In this robot arm a servo at the shoulder moves the forearm through a rod. The crank links the two: 35 mm from the shoulder axis to the rod's M4 screw.

Measure y to the left from the arm's centre plane. The servo comes from the left with a one-armed nylon horn, 16 mm reach, 7.2 mm hub, 5.6 mm wide at the arm's root, 1.5 mm thick; its inner face is at y = 13.5. The horn must be free to come off. A 4 mm tube on the shoulder axis ends at y = 13. To the right, the upper arm's foot ends at y = 7, with a spigot 7.6 mm across that reaches y = 9. The rod's eye takes up the space to y = 5. The frame's cheek is at y = 19.5.

At stall the servo gives 0.18 N m, and the rod then carries up to 10 N at its worst angle. Yearly need: 100.

The horn is the weak link if it is held by a screw or two, so the crank takes it in a fitted pocket along its whole 16 mm arm, 2.2 mm deep. The servo keeps it in, and with the servo away it lifts out.

The body is a flat PLA bar, printed with that pocket up, from y = 7.4 to 15.6. That clears the upper arm's foot by 0.4 mm and leaves 2.4 mm to the rod's eye, which three M4 washers fill. The hub has a radius of 7.5 mm and the rod end 5.5 mm.

On the right, a recess 8.2 mm across takes the spigot with 0.3 mm all round, so it only guides during assembly. Once the tube is in, the crank runs on it in a reamed 4.03 mm seat, over about 3 mm. The rod's screw has a drilled 4.1 mm hole. A pocket between horn and screw saves material.

The model, in FreeCAD:

```python
"""Crank."""

from math import acos, cos, sin

import FreeCAD as App
import Part
from FreeCAD import Vector

Y = Vector(0, 1, 0)
CRANK = 35  # crank and forearm tail
PLAY = 0.3  # between printed faces that pass each other
END_PLAY = 0.2  # a lock nut is backed off by this
LEAD_IN = 0.4
EDGE = 0.6  # broken edge of a print
PIVOT_D = 4.1  # drilled, for an M4 screw; with this play the gripper stays level within 3 degrees
TUBE_SEAT = 4.03  # reamed, for a 4 mm tube; shoulder and elbow then let the tool rock 2 mm to either side
HORN_FIT = 0.15
WASHER = {3: (3.2, 7, 0.5), 4: (4.3, 9, 0.8)}  # ISO 7089: bore, outside, thickness
WASHER_T = WASHER[4][2]
SERVO_UP = 6.8
TAB_T = 2.5
COLLAR_H = 4
COLLAR_TOP = SERVO_UP + COLLAR_H
SPLINE_H = 3
SPLINE_TOP = COLLAR_TOP + SPLINE_H
HORN_TOP = SPLINE_TOP + 1.2
HORN_HUB_D, HORN_ROOT_W, HORN_TIP_W = 7.2, 5.6, 4
HORN_REACH = 16
FRAME_W = 52
CHEEK_OUT = FRAME_W / 2
SIDE_SERVO_Y = CHEEK_OUT + TAB_T
SIDE_HORN_Y = SIDE_SERVO_Y - HORN_TOP - 0.1  # floors of the two side horns' pockets, just clear of the horns
ARM_FOOT_LEFT = 7
SPIGOT_D, SPIGOT_L = 7.6, 2  # on the foot, to pilot the crank until the tube is in
FORE_Y = (-7, 0)
ROD_T = 4
DRIVE_ROD_Y = FORE_Y[1] + WASHER_T  # flat face of the drive rod
ROD_STACK = ROD_T + END_PLAY
CRANK_WASHERS = 3
CRANK_Y = (DRIVE_ROD_Y + ROD_STACK + CRANK_WASHERS * WASHER_T, 15.6)
CRANK_HUB_R, CRANK_END_R = 7.5, 5.5


def bar_outline(y, root_r, length, tip_r, hub_r=None):
    """The outline at y, drawn taut round a circle on the axis and one at length, with an optional larger hub."""
    hub_r = hub_r or root_r
    out = acos((root_r - tip_r) / length)
    meet = out - acos(root_r / hub_r)  # where the straight sides leave the hub
    hub_x, hub_z = hub_r * cos(meet), hub_r * sin(meet)
    tip_x, tip_z = length + tip_r * cos(out), tip_r * sin(out)
    hub_top, hub_bottom = Vector(hub_x, y, hub_z), Vector(hub_x, y, -hub_z)
    tip_top, tip_bottom = Vector(tip_x, y, tip_z), Vector(tip_x, y, -tip_z)
    return Part.Wire([
        Part.Arc(hub_top, Vector(-hub_r, y, 0), hub_bottom).toShape(),
        Part.LineSegment(hub_bottom, tip_bottom).toShape(),
        Part.Arc(tip_bottom, Vector(length + tip_r, y, 0), tip_top).toShape(),
        Part.LineSegment(tip_top, hub_top).toShape(),
    ])


def horn_outline(y, grow=0.0):
    """A horn seen along its axis, or with grow the pocket for it."""
    return bar_outline(y, HORN_ROOT_W / 2 + grow, HORN_REACH - HORN_TIP_W / 2, HORN_TIP_W / 2 + grow, HORN_HUB_D / 2 + grow)


def horn_pocket(part, mouth, depth):
    """Cuts the pocket for a horn, with its lead-in, to the right of y = mouth."""
    pocket = Part.Face(horn_outline(mouth, HORN_FIT)).extrude(Y * -depth)
    lead_in = Part.makeLoft([horn_outline(mouth, HORN_FIT + LEAD_IN), horn_outline(mouth - LEAD_IN, HORN_FIT)], True)
    return part.cut(pocket).cut(lead_in)


def cross_bore(part, x, z, span, d):
    """Cuts a hole across the arm, between two y, with a lead-in at each end."""
    start, end = Vector(x, span[0], z), Vector(x, span[1], z)
    part = part.cut(Part.makeCylinder(d / 2, span[1] - span[0], start, Y))
    for point, inward in ((start, Y), (end, Y * -1)):
        part = part.cut(Part.makeCone(d / 2 + LEAD_IN, d / 2, LEAD_IN, point, inward))
    return part


right, left = CRANK_Y
crank = Part.Face(bar_outline(left, CRANK_HUB_R, CRANK, CRANK_END_R)).extrude(Y * (right - left))
crank = crank.makeChamfer(EDGE, [e for e in crank.Edges if e.BoundBox.YLength < 0.01])
crank = horn_pocket(crank, left, left - SIDE_HORN_Y)

window_l, window_w, window_depth = CRANK - HORN_REACH - 7, 7, (left - right) / 2
window_x = (HORN_REACH + CRANK) / 2 - 1.5
window = Part.makeBox(window_l, window_depth, window_w, Vector(window_x - window_l / 2, left - window_depth, -window_w / 2))
window = window.makeFillet(1.5, [e for e in window.Edges if e.BoundBox.YLength > 1])
crank = crank.cut(window)

# A recess takes the upper arm's spigot
recess = ARM_FOOT_LEFT + SPIGOT_L + LEAD_IN
crank = crank.cut(Part.makeCylinder(SPIGOT_D / 2 + PLAY, recess - right, Vector(0, right, 0), Y))
crank = cross_bore(crank, 0, 0, (recess, SIDE_HORN_Y), TUBE_SEAT)
crank = cross_bore(crank, CRANK, 0, CRANK_Y, PIVOT_D)

result = crank.removeSplitter()
Part.show(result)
```
